A latch lever locks a drone's folding arm at dead centre, and this small catch keeps vibration from shaking it open until a thumb presses it. It turns on a 3 mm pin in the lever's 11 mm slot; from that pin, with x toward the lever's grip and y toward the arm, the lever's back wall lies from y = −3 to −5.5 mm with a window from x = −12.5 to 13 and its outside sloping toward the arm from x = 6, to y = 2.5 at x = 13, an 8 mm roller sits at (−11, 6), and a spring of 4 mm diameter pushes toward −x at (5, 9.5) with 3 N. The arm's keeper has a lip ending at x = 1, with its underside at y = 9.5 and a recess behind it back to x = −1 and y = 14. Nothing may stand out of the lever's back, and 480 a year are needed for outdoor use.

The lever rests at dead centre, so the catch carries only its shake. Shape matters more than strength. One milled profile in 7075-T6, 10.4 mm wide, leaves 0.3 mm each side in the slot.

A 4 mm leg reaches the keeper and ends in a nose that goes 1.7 mm under the lip, with 0.2 mm of play. On the other side the thumb pad stands in the window and lies flush with the back at y = −5.5, and from x = 6 with its slope.

A tail runs on to x = −14.5, 2 mm past the window's end. It stops against the inside of the wall at rest, so the spring can't push the catch out. Pressed, the tail meets the roller after about 15°. By then the nose has moved back about 2.5 mm and clears the lip by 0.8 mm. A shallow 4.4 mm pocket in the leg keeps the spring in place. The pin hole is 3.2 mm, so the catch turns freely.

The part in FreeCAD (millimetres):

```python
"""Safety hook. Its origin is its pivot. The trigger lies flush in the lever's back; its tail stops under that back, and on the roller when pressed."""

import FreeCAD as App
import Part
from FreeCAD import Vector

SOCKET_BLOCK = 34
LEVER_PIVOT = (-3, -31.5)
LEVER_BACK = 9
LEVER_WALL = 2.5
KEEPER_LIP = -28
KEEPER_DEEP = 2
SAFETY_AT = (33, -37.5)
SAFETY_W = 10.4
SAFETY_TAIL, SAFETY_PAD, SAFETY_LEG, SAFETY_PLAY = 14.5, 9, (2.7, 6.7), 0.2  # from the hook's pivot
SPRING_L = 11
SPRING_AT = (38, -28)
SPRING_SEAT = 4.4
SAFETY_PIN = 3


def bore(piece, at, along, d, depth):
    """A flat-bottomed hole in the piece."""
    return piece.cut(Part.makeCylinder(d / 2, depth, at, along))


def near(edges, *points):
    return [e for e in edges if any(e.CenterOfMass.distanceToPoint(Vector(x, y, 0)) < 0.001 for x, y in points)]


(front, rear), wall = SAFETY_LEG, LEVER_PIVOT[1] - LEVER_BACK - SAFETY_AT[1]
tip, lip, face = SOCKET_BLOCK - KEEPER_DEEP + 0.3 - SAFETY_AT[0], KEEPER_LIP + SAFETY_PLAY - SAFETY_AT[1], wall - LEVER_WALL

trigger = [(-3.5, wall + 2), (-SAFETY_TAIL, wall + 2), (-SAFETY_TAIL, wall), (-SAFETY_PAD, wall), (-SAFETY_PAD, face), (6, face), (9.5, -1.5), (9.5, 1), (rear, 4)]
nose = [(rear, lip + 3.3), (tip + 2.3, lip + 3.3), (tip, lip + 0.8), (tip, lip), (front, lip), (front, 3.5), (-3.5, 3.5)]
points = [Vector(x, y, -SAFETY_W / 2) for x, y in trigger + nose]
plan = Part.Face(Part.makePolygon(points + points[:1]))

hook = plan.extrude(Vector(0, 0, SAFETY_W))
hook = hook.makeFillet(1.6, near(hook.Edges, trigger[0], trigger[3], trigger[-1], *nose[-3:]))
hook = hook.cut(Part.makeCylinder((SAFETY_PIN + 0.2) / 2, SAFETY_W + 2, Vector(0, 0, -SAFETY_W / 2 - 1)))
hook = bore(hook, Vector(*SPRING_AT) - Vector(*SAFETY_AT), Vector(1, 0, 0), SPRING_SEAT, SPRING_L)

result = hook
Part.show(result)
```
